A sprung plate that clamps drills is raised by a thumb nut on this stud. Heights are from the plate's underside: the plate has an M5 hole 6.8 mm deep from its top at 11 mm; a fixed guide with a 5.1 mm bore 10 mm long has its top at 42 mm when a 5 mm drill is clamped, and at 27 mm when the plate is fully lifted; the nut has 7 mm of M5 thread, must stand clear of the guide while clamping, and must not come off. The spring pulls with up to 34 N, in a dusty workshop, and 4,000 studs are used yearly.

Thirty-four newtons is little for an M5 thread, so the guide and the nut's travel settle the sizes. The stud is plain 5 mm rod, which slides in the 5.1 mm bore, and it is 51 mm long.

Its lower 5.5 mm is threaded and screws into the plate, so the stud starts 5.5 mm above the plate's underside. Thread-locking compound holds it there: without it, the nut, turned up hard against its pin, would unscrew the stud from the plate. The upper thread is 30 mm long and begins at 26.5 mm. That is just below the guide's top at full lift, so the nut can pull the plate all the way.

A 1.5 mm cross hole, 49 mm from the lower end, takes a pin that keeps the nut on. With a 5 mm drill the nut can still rise almost 5 mm clear of the guide.

Low-carbon C10C rod is cut, threaded at both ends, cross-drilled and zinc plated.

The model, in OpenSCAD:

```openscad
// Stud. z = 0 is its lower end, 5.5 mm above the plate's underside.

$fn = 96;

STUD_LENGTH = 51;
STUD_PIN = 49;
STUD_RADIUS = 2.5;
STUD_CHAMFER = 0.5;
PIN_HOLE_DIAMETER = 1.5;

module pin_hole() {
    translate([0, 0, STUD_PIN])
        rotate([0, 90, 0])
            cylinder(h = 6, d = PIN_HOLE_DIAMETER, center = true);
}

module stud_body() {
    rotate_extrude()
        polygon([
            [0, 0],
            [STUD_RADIUS - STUD_CHAMFER, 0],
            [STUD_RADIUS, STUD_CHAMFER],
            [STUD_RADIUS, STUD_LENGTH - STUD_CHAMFER],
            [STUD_RADIUS - STUD_CHAMFER, STUD_LENGTH],
            [0, STUD_LENGTH]
        ]);
}

difference() {
    stud_body();
    pin_hole();
}
```
